A flowmeter's 15 mm probe enters a gas main through a valve. We need the body that screws into the valve's top and houses the probe's seal and clamp.

Below, the valve has an Rp1/2 port, tapped 15 mm deep, with a PTFE seat 16.5 mm in. Between tapping and seat the port is 18.63 mm wide. The taper joint is tight at 11 mm, but may go to 15 mm; it must never touch the seat.

Above, heights are from the shoulder of the PTFE ferrule:
- The ferrule is 19 mm across up to 11 mm. Below the shoulder it narrows at 30 degrees to the axis for 2.5 mm.
- A steel collet stands on it, with a foot 18.9 mm across and 1.5 mm thick.
- An M24 x 1.5 nut presses the collet down. Hand-tight, its lower face is at 5 mm and its thread reaches 17 mm. It needs 3 mm of take-up.

The nut gets 20 N m, a push of 4.2 kN. Gas is at 16 bar, 24 bar on test, up to 200 °C. 3,000 a year.

Turned from cold-drawn 27 mm hexagon bar in 316, with a proof strength of at least 350 MPa, the body gets its spanner flats from the stock.

**Seal chamber.** A 19 mm bore ends in a 30 degree cone, which wedges the ferrule onto the probe. The bore is 14 mm deep above the cone: 11 mm for the ferrule and 3 mm for the collet. The PTFE is thus shut in before the nut starts to squeeze it.

**Passage.** It is 15.2 mm wide. The gap of 0.1 mm round the probe gives the PTFE little room to creep into.

**Nut end.** The hexagon stops 1 mm above the ferrule's shoulder, and the nut comes down to 2 mm at full take-up, so they never meet. The run-out groove behind the M24 thread leaves a wall of only 1.35 mm. The nut's pull there is 4,200 N / 86 mm² = 49 MPa. The shut-in PTFE loads it harder: at worst it presses outward like a liquid, with 4,200 N / 107 mm² = 39 MPa, and the hoop stress is 39 × 19 / (2 × 1.35) = 274 MPa. Annealed 316 yields at about 205 MPa, so this wall would be too weak in it, and the bar is bought cold-drawn. At 200 °C about 80% of its 350 MPa is left, 280 MPa. That is just enough for this worst case, which leaves out the support of the hexagon beside the groove.

**Valve end.** R1/2 with a plain nose 1 mm long and 18 mm across. At the deepest make-up the nose ends 16 mm in, 0.5 mm short of the seat.

The part in OpenSCAD (millimetres):

```openscad
// Fitting. z = 0 is the lower end of the R1/2 thread, z points up to the nut, and the ferrule's shoulder is at z = 22 (CONE_Z).

$fn = 96;

PIPE_M = 20.955;
PIPE_TAPER = 1 / 16;
GAUGE_L = 8.2;
NUT_M = 24;
UNDERCUT = 2.3;  // run-out groove behind a thread of pitch 1.5
RELIEF = 3;
PASSAGE = 15.2;
NOSE_D = 18;  // a plain nose, clear of the valve's seat and of the port's 18.63 bore at the deepest make-up of ISO 7-1 (15)
NOSE_L = 1;
FITTING_AF = 27;  // 316 bar, cold-drawn to a proof strength of at least 350 MPa for the thin wall at the run-out groove
HEX_Z0 = 16.5;
HEX_Z1 = 23;
FITTING_L = 36;
FERRULE_D = 19;
CONE_Z = 22;
CONE_ANGLE = 30;
eps = 0.01;

// Half section through [diameter, z] points, to revolve about z.
module section(points) {
    polygon([for (p = points) [p[0] / 2, p[1]]]);
}

module hexagon(af) {
    circle(r = af / 2 / cos(30), $fn = 6);
}

// The major diameter of R1/2 at z from its end.
function taper_d(z) = PIPE_M + (z - GAUGE_L) * PIPE_TAPER;

// From the bore's lead-in over the nose and along the thread.
function taper_end(bore, length) = [
    [bore, 0.4 - NOSE_L], [bore + 0.8, -NOSE_L], [NOSE_D, -NOSE_L], [NOSE_D, 0],
    [taper_d(1.2), 1.2], [taper_d(length), length]
];

root = NUT_M - UNDERCUT;
throat = CONE_Z - (FERRULE_D - PASSAGE) / 2 / tan(CONE_ANGLE);

module fitting() {
    intersection() {
        rotate_extrude()
            section(concat(taper_end(PASSAGE, HEX_Z0), [
                [FITTING_AF - 0.4, HEX_Z0],
                [FITTING_AF + 3, HEX_Z0 + 1],
                [FITTING_AF + 3, HEX_Z1 - 1],
                [FITTING_AF - 0.4, HEX_Z1],
                [root, HEX_Z1],
                [root, HEX_Z1 + RELIEF],
                [NUT_M, HEX_Z1 + RELIEF],
                [NUT_M, FITTING_L - 1],
                [NUT_M - 2, FITTING_L],
                [FERRULE_D + 0.8, FITTING_L],
                [FERRULE_D, FITTING_L - 0.7],
                [FERRULE_D, CONE_Z],
                [PASSAGE, throat]
            ]));
        translate([0, 0, -NOSE_L - eps])
            linear_extrude(NOSE_L + FITTING_L + 2 * eps)
                hexagon(FITTING_AF);
    }
}

fitting();
```
